A removable tail panel slides onto two pins that stand out of an aircraft's fuselage, and in the worst case one pin alone takes its air load, a bending moment of 15 N m where it leaves the fuselage. Measured along the pin from the fuselage's middle, a socket of 12.15 mm bore holds it from 10 mm to the skin, at 51 to 61 mm, and the panel's bore of 12.3 mm runs on to 135 mm; an M3 screw through the panel at 80 mm, square to the pin, must lock the two together. The joint is made and undone in the field in all weathers, and 480 pins are needed a year.

The bores fix a 12 mm pin; what is left to choose is the alloy and how much of it to remove. I saw it 124 mm long from bar, and drill it 8 mm from both ends. That saves about 15 g a pin and still leaves 136 mm³ at the skin, where 15 N m gives 110 MPa.

From 70 to 90 mm the pin stays solid. The lock screw then has 12 mm of thread instead of two 2 mm walls.

The cross hole is the critical place. It leaves 98 mm³, and if the whole moment reached it the stress would be about 155 MPa, or nearly 400 MPa at the hole's edge with a concentration of 2.5. Aluminium 6061-T6 yields near 275 MPa and 7075-T6 near 500, so I take the latter. The pin is tumbled and anodised against weather, with the thread left bare.

The part in build123d (millimetres):

```python
"""Tail pin."""

from build123d import *

LOCK_HOLE = 4.5
TAIL_PIN_D = 12
TAIL_PIN_SPAN = (10, 134)
TAIL_LOCK_Y = 80
TAIL_PIN_BORE, TAIL_PIN_SOLID = 8, 10  # each pin is drilled from both ends, to this far from its lock screw


def rod(d, start, end):
    way = Vector(end) - Vector(start)
    return Solid.make_cylinder(d / 2, way.length, Plane(start, z_dir=way))


def tube(d, bore, y0, y1, cross=(), cross_d=LOCK_HOLE, lead_in=0):
    """A tube along y, with cross holes along z."""
    with BuildPart() as length:
        with BuildSketch(Plane.XZ.offset(-y0)):
            Circle(d / 2)
            if bore:
                Circle(bore / 2, mode=Mode.SUBTRACT)
        extrude(amount=y0 - y1)
        if lead_in:
            chamfer(length.edges().filter_by(GeomType.CIRCLE).group_by(SortBy.RADIUS)[-1], lead_in)
        for y in cross:
            with Locations((0, y, 0)):
                Cylinder(cross_d / 2, d + 2, mode=Mode.SUBTRACT)
    return length.part


with BuildPart() as pin:
    add(tube(TAIL_PIN_D, 0, *TAIL_PIN_SPAN, [TAIL_LOCK_Y], 3))
    for end, side in zip(TAIL_PIN_SPAN, (-1, 1)):
        add(rod(TAIL_PIN_BORE, (0, end, 0), (0, TAIL_LOCK_Y + side * TAIL_PIN_SOLID, 0)), mode=Mode.SUBTRACT)

result = pin.part
```
